Three sheet doors close the front of a welded steel cabinet, and this member runs above them between two legs whose inner faces are 1,470 mm apart, with a 40 mm post under it 200 mm left of the middle. From below, on its centre line, it takes M4 screws for the upper pivots (pairs 26 mm apart about x = -711, -129 and 711 mm from the middle), for 30 N magnetic catches (pairs 32 mm apart about -260, 270 and 380), and for earth leads and check straps (single screws at ±651, -69, ±591 and -9). Someone may pull on a stuck door with 100 N; 60 are needed a year.

Eighteen screws enter from one side, so what I need is a straight, closed section with a flat underside. Square tube 40 x 40 x 2 mm in S235 gives it, is sawn to 1,470 mm and welds directly to legs and post.

The longest free span is from the post to the right leg, 915 mm. A 100 N pull in its middle makes 23 N m, about 7 MPa, and bends the tube 0.11 mm, so the catches stay in line with the doors.

A 2 mm wall is too thin to hold an M4 thread that is used often. Each screw gets a 6 mm seat for a rivet nut, lightly countersunk so that brackets and catches lie flat. All the seats are on one line, drilled in one jig before welding, so door spacing depends on the jig and not on the welder. The nuts are set after coating, which keeps their threads clean. But paint under nut and lug could leave the doors unearthed. Before coating, the three earth seats, at ±651 and -69, are therefore masked, each with a 12 mm circle of the underside round it, so that the nut and the lug's serrated washer meet bare steel. The 1.5 mm rim that stays bare round each 9 mm lug is touched up with paint once the screw is tight.

The model, in CadQuery:

```python
"""Front lintel."""

import cadquery as cq

BOTH = (-1, 1)
TUBE, TUBE_WALL, TUBE_R = 40, 2, 4
HALF = TUBE / 2
LEG_X = 755
SPAN_X = LEG_X - HALF
RIVET_NUT_D = 6
SEAMS, SEAM_GAP = (-722, -140, 326, 722), 4
BRACKET_SCREW = 13
PIVOT_IN = 9
DOOR_HINGE_SIDE = {"Left door": -1, "Middle door": -1, "Right door": 1}
DOOR_EDGES = {door: (SEAMS[k] + SEAM_GAP / 2, SEAMS[k + 1] - SEAM_GAP / 2) for k, door in enumerate(DOOR_HINGE_SIDE)}
PIVOT_X = {door: DOOR_EDGES[door][side > 0] - side * PIVOT_IN for door, side in DOOR_HINGE_SIDE.items()}
CATCH_X, CATCH_SCREW = (-260, 270, 380), 16
DOOR_EARTH_X = {door: PIVOT_X[door] - side * 60 for door, side in DOOR_HINGE_SIDE.items()}  # earth points, masked 12 mm wide before coating
STAY_ARM = 120
STAY_X = {door: PIVOT_X[door] - side * STAY_ARM for door, side in DOOR_HINGE_SIDE.items()}


def rivet_seats(body, xs, d, depth):
    """Lightly countersunk, so that a rivet nut's head lies flush."""
    return (
        body.faces("<Z").workplane(origin=(0, 0, 0))
        .pushPoints([(x, 0) for x in xs])
        .cskHole(d, d + 1, 90, depth)
    )


def square_tube(length):
    bore = TUBE - 2 * TUBE_WALL
    inside = cq.Workplane("XY").box(length, bore, bore).edges("|X").fillet(TUBE_R - TUBE_WALL)
    return cq.Workplane("XY").box(length, TUBE, TUBE).edges("|X").fillet(TUBE_R).cut(inside)


lintel = square_tube(2 * SPAN_X)
lintel = rivet_seats(lintel, [x + s * BRACKET_SCREW for x in PIVOT_X.values() for s in BOTH], RIVET_NUT_D, TUBE_WALL)
lintel = rivet_seats(lintel, [x + s * CATCH_SCREW for x in CATCH_X for s in BOTH], RIVET_NUT_D, TUBE_WALL)
lintel = rivet_seats(lintel, [*DOOR_EARTH_X.values(), *STAY_X.values()], RIVET_NUT_D, TUBE_WALL)

result = lintel
```
